On a vacuum lifting frame, each end crossbar is gripped against the ends of two rails. The crossbar is 50 mm square tube with 6 mm corner radii. Behind it, each rail ends in a flange with four M8 threads at the corners of a 60 mm square, the bar passing midway between them. This piece lies on the bar's other side and draws it onto the flange. With the bar upright, the pane's weight tries to slide it lengthwise, with 1.3 kN at each clamp. The bar must come off for transport or repair with ordinary spanners, and no holes may be made in it here. 800 a year.

Friction does the holding. With two faces, a coefficient of 0.15 and a factor of two, 1.3 kN asks for 8.7 kN of clamping, a little over 2 kN per bolt, which an M8 gives easily.

The plate has to survive an over-keen spanner. An M8 of class 8.8 starts to yield under it at about 21 kN. Each pair then pulls 11 mm outside the flat of the tube and bends the plate with 460 N m. At 10 mm thick and 80 wide, S355 then sees about 345 MPa, just under its yield of 355. A flat section takes half as much again before it folds, so the bolts give first. At the usual 25 N m, or some 18 kN per bolt, the plate sees 300 MPa. The outline is a plain 80 mm square with 6 mm corners, laser-cut, with 9 mm holes on the 60 mm pattern. That places the bolts 1 mm clear of the tube on both sides, so they also keep the bar from turning out of line.

The part in OpenSCAD (millimetres):

```openscad
// Clamp plate.

$fn = 96;

clamp_size = 80;
clamp_t = 10;
clamp_r = 6;
clamp_holes = corners_of(30, 30);
hole = 9; // M8 clearance
eps = 0.01;

function corners_of(x, y) = [[-x, -y], [x, -y], [x, y], [-x, y]];

module holes(d, spots) {
    for (p = spots)
        translate([p[0], p[1], -eps])
            cylinder(d = d, h = clamp_t + 2 * eps);
}

difference() {
    linear_extrude(clamp_t)
        offset(r = clamp_r)
            square(clamp_size - 2 * clamp_r, center = true);
    holes(hole, clamp_holes);
}
```
